This is the cabinet floor of an indoor delivery robot, 1,500 a year, in mm from the robot's centre (x, y) and the ground (z). It lies on six M6 posts at z 264, x ±154, y −145, −58 and 65; the side plates' feet share those screws and add M4 ones at y 5 and 125, a bay presses with 100 N on pads at (±100, −40), and a plastic sill stands on the floor, held from below by 2.9 screws at x ±55 and ±150, y −186. Outer skins are screwed with M4 at z 255, to faces at x ±197 (y −140, −60, 100) and y 236 (x ±75), 14 mm drain spigots pass at (±152, −205) and a cable trunk in a 38 mm grommet at (0, 180), and a driver must reach screws below at (±69, −20), (±69, 30), (0, −111) and (±113, −111).

Almost everything here is a hole in one plane, which suits a laser-cut sheet: 2 mm DC01, bent and zinc plated against spilled drinks.

The outline is 385 x 463 mm with rounded corners. Eight tabs, 30 mm wide, turn down to z 248 and carry M4 clinch nuts for the skins, so those screws go in from outside.

The side plates' feet lie directly over the posts, so the sheet itself carries little more than the bay. Each pad puts 50 N on it, 54 mm in from the line of posts. Over a strip 100 mm wide that is 2,700 / 67 = 40 MPa, well below yield.

Seven 10 mm holes let a driver through to the screws underneath and are plugged in use. The drain holes are 16 mm, about 0.8 mm clear all round the spigots.

CAD program (FreeCAD, mm):

```python
"""Floor."""

import math
import FreeCAD as App
import Part
from FreeCAD import Vector

HALF_W = 206
HALF_L = 245
CORNER = 80
WALL = 3
PLATE_T = 3
SHEET_T = 2
DECK_Z = 175
POST_L = 86
DECK_TOP = DECK_Z + PLATE_T
FLOOR_Z = DECK_TOP + POST_L
FLOOR_TOP = FLOOR_Z + SHEET_T
FOOT_X, POST_YS = 154, (-145, -58, 65)
COMPUTER_Y, COMPUTER_HOLES = 5, (138, 50)
POWER_BOARD = (236, 110)
POWER_BOARD_Y = -161
BOARD_T, BOARD_INSET, STANDOFF_L = 1.6, 5, 10
TRUNK_Y = 180
GROMMET_HOLE = 38
FLOOR_INSET = 13
TAB_W = 30
SIDE_TABS_Y = (-140, -60, 100)
REAR_TAB_X = 75
FOOT_YS = (5, 125)
SILL_BACK_Y = -180
DRAIN_AT = (152, -205)
SPIGOT = (14, 10, 18)
ACCESS_HOLE = 10
TAB_SCREW_Z = 255
CLEAR = {2.9: 3.4, 3: 3.4, 3.5: 4.1, 4: 4.5, 5: 5.5, 6: 6.6}
CLINCH = {3: (6.3, 1.5, 4.2), 4: (7.9, 2, 5.4), 5: (8.7, 2, 6.4)}  # body, height, hole
SIDES = (-1, 1)
UP, DOWN, REAR = Vector(0, 0, 1), Vector(0, 0, -1), Vector(0, 1, 0)


def seat(x, y, z, out):
    """Where a screw's head bears; out is the way that the head faces."""
    return Vector(x, y, z), out


def across(side):
    return Vector(side, 0, 0)


def behind(seats, grip):
    """Where the nuts of these screws sit, on the far side of what they clamp."""
    return [(p - out * grip, out * -1) for p, out in seats]


def board_holes(size):
    """One in each corner, and two more in the middle of a long board."""
    return [(sx * (size[0] / 2 - BOARD_INSET), sy * (size[1] / 2 - BOARD_INSET)) for sx in ((-1, 0, 1) if size[0] > 200 else SIDES) for sy in SIDES]


DECK_POSTS = [(sx * FOOT_X, y) for y in POST_YS for sx in SIDES]
DRAINS = [(sx * DRAIN_AT[0], DRAIN_AT[1]) for sx in SIDES]
FLOOR_GROMMET = seat(0, TRUNK_Y, FLOOR_TOP, UP)
COMPUTER_SCREWS = [seat(sx * COMPUTER_HOLES[0] / 2, COMPUTER_Y + sy * COMPUTER_HOLES[1] / 2, DECK_TOP + 3, UP) for sx in SIDES for sy in SIDES]
POWER_BOARD_SCREWS = [seat(x, POWER_BOARD_Y + y, DECK_Z + STANDOFF_L + BOARD_T, UP) for x, y in board_holes(POWER_BOARD)]
FLOOR_SCREWS = [seat(x, y, FLOOR_TOP + SHEET_T, UP) for x, y in DECK_POSTS]
SILL_SCREWS = [seat(sx * x, SILL_BACK_Y - 6, FLOOR_Z, DOWN) for x in (55, 150) for sx in SIDES]
FLOOR_PLUGS = [seat(p.x, p.y, FLOOR_TOP, UP) for p, out in COMPUTER_SCREWS + POWER_BOARD_SCREWS if p.y > POWER_BOARD_Y]
FOOT_SCREWS = [seat(sx * FOOT_X, y, FLOOR_TOP + SHEET_T, UP) for sx in SIDES for y in FOOT_YS]
SIDE_TAB_SCREWS = [seat(sx * (HALF_W - 2 * WALL), y, TAB_SCREW_Z, across(sx)) for sx in SIDES for y in SIDE_TABS_Y]
REAR_TAB_SCREWS = [seat(sx * REAR_TAB_X, HALF_L - 2 * WALL, TAB_SCREW_Z, REAR) for sx in SIDES]
NUTS = behind(FOOT_SCREWS, 2 * SHEET_T) + behind(SIDE_TAB_SCREWS + REAR_TAB_SCREWS, WALL + SHEET_T)


def pins(seats, d, depth=12):
    """Cylinders along each screw, from under its head."""
    return [Part.makeCylinder(d / 2, depth, p, out * -1) for p, out in seats]


def plan(inset, z, t):
    """The robot's outline from above, taken in by inset, as a plate."""
    x, y = HALF_W - inset, HALF_L - inset
    plate = Part.makeBox(2 * x, 2 * y, t, Vector(-x, -y, z))
    corners = [e for e in plate.Edges if e.BoundBox.ZLength > t / 2]
    return plate.makeFillet(CORNER - inset, corners)


def fold(x, z, t, tab_end, width):
    """A tab of bent sheet towards +x, turned down; x is the middle of its upright leg."""
    outer, inner, start = x + t / 2, x - t / 2, x - 8
    cx, cz = outer - 2 * t, z - t  # centre of the bend
    k = math.sqrt(0.5)

    def at(px, pz):
        return Vector(px, -width / 2, pz)

    section = Part.Wire([
        Part.LineSegment(at(start, z + t), at(cx, z + t)).toShape(),
        Part.Arc(at(cx, z + t), at(cx + 2 * t * k, cz + 2 * t * k), at(outer, cz)).toShape(),
        Part.LineSegment(at(outer, cz), at(outer, tab_end)).toShape(),
        Part.LineSegment(at(outer, tab_end), at(inner, tab_end)).toShape(),
        Part.LineSegment(at(inner, tab_end), at(inner, cz)).toShape(),
        Part.Arc(at(inner, cz), at(cx + t * k, cz + t * k), at(cx, z)).toShape(),
        Part.LineSegment(at(cx, z), at(start, z)).toShape(),
        Part.LineSegment(at(start, z), at(start, z + t)).toShape(),
    ])
    return Part.Face(section).extrude(Vector(0, width, 0))


def cabinet_plate(z, t, inset, tab_end):
    """A floor or roof: the outline, with eight tabs whose bends begin at inset, just outside it, turned down for the skins."""
    x, y = (half - inset + 1.5 * t for half in (HALF_W, HALF_L))
    side_tab, rear_tab = fold(x, z, t, tab_end, TAB_W), fold(y, z, t, tab_end, TAB_W)
    tabs = []
    for s in SIDES:
        turn = App.Rotation(UP, 0 if s > 0 else 180)
        for tab_y in SIDE_TABS_Y:
            tabs.append(side_tab.transformed(App.Placement(Vector(0, tab_y, 0), turn).toMatrix()))
        tabs.append(rear_tab.transformed(App.Placement(Vector(s * REAR_TAB_X, 0, 0), App.Rotation(UP, 90)).toMatrix()))
    return plan(inset + 0.5, z, t).multiFuse(tabs).removeSplitter()


floor = cabinet_plate(FLOOR_Z, SHEET_T, FLOOR_INSET, TAB_SCREW_Z - 7)
holes = pins(FLOOR_SCREWS, CLEAR[6])
holes += pins(SILL_SCREWS, CLEAR[2.9])
holes += pins(NUTS, CLINCH[4][2], PLATE_T)
holes += pins([FLOOR_GROMMET], GROMMET_HOLE)
holes += pins(FLOOR_PLUGS, ACCESS_HOLE)
holes += pins([seat(x, y, FLOOR_TOP, UP) for x, y in DRAINS], SPIGOT[0] + 2)

result = floor.cut(holes)
Part.show(result)
```
